Each terminal of an oil-filled transformer is a 12 mm brass stud through a porcelain bushing. We need the stop that holds the stud up against the porcelain and keeps it from turning while a fitter tightens its M12 nuts to 14 N m. There are seven in a unit, 2,800 a year.

The stop sits in a pocket in the porcelain, open downward: 26.5 mm across, with two flats 19.5 mm apart, and 8 mm deep. A 2 mm fibre cushion lies on the pocket's floor. On four of the studs a cable lug is clamped directly against the stop's underside, and the lug's arm has to stay clear of the porcelain round the pocket. On the other three the stop must first pass up a 30 mm bore. It works in oil at up to 100 °C and may not shift on the stud.

A brass ring, turned and then silver-brazed to the stud, does this without cutting into the rod. Its bore is reamed to 12.1 mm, which leaves the solder a gap of 0.05 mm all round.

The ring is 25 mm across with two milled flats 18 mm apart, so it drops into the pocket with 0.75 mm to spare on each side. Under a spanner it turns about 5° and then locks. At 14 N m its corners press on the porcelain with 14,000 / (2 x 7.8) = 900 N each.

It is 10 mm thick. With the cushion in place 6 mm of that lies in the pocket, and the other 4 mm stands proud and keeps the lug off the porcelain. The thickness also gives the brazed joint its area: 14 N m pulls about 14 / (0.2 x 0.012) = 5.8 kN, and over π x 12 x 10 = 377 mm² that is 15 MPa.

The part in FreeCAD (millimetres):

```python
"""Stud collar."""

import FreeCAD as App
import Part
from FreeCAD import Vector

EDGE_BREAK = 0.5
BRAZE_PLAY = 0.1
STUD_D = 12
COLLAR = (STUD_D + BRAZE_PLAY, 25, 10)
KEY_FLATS = 18


def bush(bore, outside, height):
    body = Part.makeCylinder(outside / 2, height)
    rims = [e for e in body.Edges if isinstance(e.Curve, Part.Circle)]
    body = body.makeChamfer(EDGE_BREAK, rims)
    return body.cut(Part.makeCylinder(bore / 2, height))


# Turn the seam to +Y, where the key flat cuts it away
collar = bush(*COLLAR).rotated(Vector(0, 0, 0), Vector(0, 0, 1), 90)
flats = Part.makeBox(2 * COLLAR[1], KEY_FLATS, COLLAR[2],
                     Vector(-COLLAR[1], -KEY_FLATS / 2, 0))

result = collar.common(flats)
Part.show(result)
```
